- Job: joins the four arms of a small quadcopter at its centre, and carries the foam-mounted electronics.
- Datum: centre of the part, x right, y forward, z up.
- Arms: carbon tubes 6 mm outside, 4 mm inside, on the diagonals at z = 0, glued in, inner ends 14.7 mm from the centre. Each end has a level V-notch, 2.6 mm wide at the mouth, 2.5 mm deep, flanks at 20°, which must set the tube's rotation.
- Foam: a 10 mm pad on a plate at z = -10.5, an 8 mm pad under a board at z = 9.5. Both should end up squeezed by 30 to 35%. The lower pad has two 7.5 mm holes at (0, ±12) for location.
- Posts, 5.5 mm across flats, stand at (±35, ±18).
- Three 1 mm leads come out of each tube and must leave to the rear and right.
- Load: 20 N upward on one arm, 165 mm from the centre.
- Ten a year.

The foam decides the height. Squeezed to 6.5 and 5.5 mm, the pads leave 8 mm of the 20 mm space.

I take PA12, powder printed, because the inside is a closed room with sockets and ports running into it, and loose powder comes out through them. The sockets are then drilled to 6.1 mm in one jig, only as far as the wedges, for a thin glue film. The drill's point keeps its full width 0.7 mm short of them, so the tube has to go 2.9 mm further, into bore that stays as printed, and a printed 6.1 mm hole can come out 0.2 mm small and stop the 6 mm tube short of the wedges' flanks. So the innermost 4 mm of each socket, round the wedges and just outside them, is printed 6.5 mm wide, and clears the tube even if it comes out 0.2 mm small. Glue fills the gap, and 0.75 mm of nylon stays above and below it.

Each socket runs from 42 mm out to the tube's end, so it grips 27 mm, though a notch 3.6 mm wide opens the outer 7 mm underneath. The landing moment about its middle is 20 x 137 = 2.7 N m, which makes two opposed forces of about 150 N, 18 mm apart. Over half the socket each, that is 1.9 MPa on average. The thin places are the 0.95 mm of nylon over the bore and the 0.75 mm above and below its widened end, so a load test comes first.

Two wedges at the bottom of each socket bear on the notch's flanks. The leads meet in a room 23 mm across and leave by two 12 x 3.6 mm ports; four windows underneath let a hook guide them. Two pegs, 3 mm long, enter the lower pad.

The part in build123d (millimetres):

```python
"""Cross. Central joint of the four tubes, which reach almost to its middle; the motor leads gather there and leave by two ports."""

import math
from build123d import *

ROTOR_PITCH = 252
ARM = ROTOR_PITCH / math.sqrt(2)
TUBE_D = 6
TUBE_LENGTH = 124
GLUE_BORE, LEAD_BORE = 6.1, 3.8  # the sockets, drilled to size, and the leads' way on from them, which keeps them off the carbon's edge
RELIEF_BORE, RELIEF_LENGTH = 6.5, 4  # the sockets' inner ends, which the drill can't finish: as printed, they still clear the tube
KEY_WIDTH, KEY_LENGTH, KEY_FLANK, KEY_GAP = 2.6, 2.2, 20, 0.3  # each tube's end is notched, and bears only on the flanks of its socket's two wedges
POD_TUBE_STOP = 39.5
CROSS_REACH, CROSS_TIP_WIDTH, CROSS_FLARE, CROSS_WAIST_R, CROSS_HEIGHT, CROSS_EDGE_R = 42, 9, 8, 22, 8, 2.4
CROSS_FLANGE, CROSS_FLANGE_HEIGHT = 1.4, 1.2
CROSS_ROOM_D, CROSS_SKIN, CROSS_PORT = 23, 2, (12, 3.6)
CROSS_NOTCH = (7, 3.6)
CROSS_PEGS, CROSS_PEG_D, CROSS_PEG_LENGTH = ((0, 12), (0, -12)), 7.5, 3  # they enter the lower pad's two holes
TUBE_START = ARM - POD_TUBE_STOP - TUBE_LENGTH
DOWN = (Align.CENTER, Align.CENTER, Align.MAX)


def wedge(length):
    """Lies level across a tube's end at x = 0, and narrows into the tube."""
    half = lambda x: KEY_WIDTH / 2 - x * math.tan(math.radians(KEY_FLANK))
    with BuildPart(mode=Mode.PRIVATE) as key:
        with BuildSketch(Plane.XZ):
            Polygon(*[(x, side * half(x)) for x, side in ((-1, -1), (length, -1), (length, 1), (-1, 1))], align=None)
        extrude(amount=TUBE_D, both=True)
    return key.part


def tube_socket(depth, behind):
    """The room for a tube that ends at x = 0: a bore with a lead-in and a wider inner end, less the two wedges that clock the tube, and the leads' way behind it."""
    with BuildPart(mode=Mode.PRIVATE) as room:
        with BuildSketch():
            Polygon((-KEY_GAP, 0), (depth, 0), (depth, GLUE_BORE / 2 + 0.3), (depth - 0.4, GLUE_BORE / 2), (RELIEF_LENGTH - KEY_GAP, GLUE_BORE / 2), (RELIEF_LENGTH - KEY_GAP, RELIEF_BORE / 2), (-KEY_GAP, RELIEF_BORE / 2), align=None)
        revolve(axis=Axis.X)
        add(wedge(KEY_LENGTH), mode=Mode.SUBTRACT)
        with BuildSketch(Plane.YZ.offset(-behind)):
            Circle(LEAD_BORE / 2)
        extrude(amount=behind + depth)
    return room.part


def cross_plan(grow=0.0):
    """Four flared arms on the diagonals, joined by hollow curves."""
    half = CROSS_TIP_WIDTH / 2 + grow
    tip_x, tip_y = (CROSS_REACH + half) / math.sqrt(2), (CROSS_REACH - half) / math.sqrt(2)
    waist = tip_x - tip_y / math.tan(math.radians(45 + CROSS_FLARE))
    quarter = (Vector(waist, 0), Vector(tip_x, tip_y), Vector(tip_y, tip_x))
    with BuildSketch(mode=Mode.PRIVATE) as plan:
        Polygon(*[p.rotate(Axis.Z, a) for a in (0, 90, 180, 270) for p in quarter], align=None)
        fillet([v for v in plan.vertices() if math.hypot(v.X, v.Y) < waist + 0.1], CROSS_WAIST_R - grow)
    return plan.sketch


with BuildPart() as cross:
    extrude(cross_plan(), amount=CROSS_HEIGHT / 2, both=True)
    fillet([e for e in cross.edges() if abs(e.center().Z) > 1 and math.hypot(e.center().X, e.center().Y) < CROSS_REACH - 1], CROSS_EDGE_R)
    extrude(cross_plan(CROSS_FLANGE), amount=CROSS_FLANGE_HEIGHT / 2, both=True)
    Cylinder(CROSS_ROOM_D / 2, CROSS_HEIGHT - 2 * CROSS_SKIN, mode=Mode.SUBTRACT)
    with PolarLocations(TUBE_START, 4, start_angle=45):
        add(tube_socket(CROSS_REACH - TUBE_START, TUBE_START - CROSS_ROOM_D / 4), mode=Mode.SUBTRACT)
    for port in (Plane.XZ, Plane.YZ):
        with BuildSketch(port):
            RectangleRounded(*CROSS_PORT, 1.2)
        extrude(amount=CROSS_REACH, mode=Mode.SUBTRACT)
    with BuildSketch():  # underneath: windows for threading the leads, and a notch at each tip
        with PolarLocations(7.5, 4, start_angle=45):
            SlotOverall(7, 4)
        with PolarLocations(CROSS_REACH, 4, start_angle=45):
            SlotOverall(2 * CROSS_NOTCH[0], CROSS_NOTCH[1])
    extrude(amount=-CROSS_HEIGHT, mode=Mode.SUBTRACT)
    with Locations(*[(x, y, -CROSS_HEIGHT / 2) for x, y in CROSS_PEGS]):
        Cylinder(CROSS_PEG_D / 2, CROSS_PEG_LENGTH, align=DOWN)
    chamfer(cross.edges().group_by(Axis.Z)[0], 0.8)

result = cross.part
```
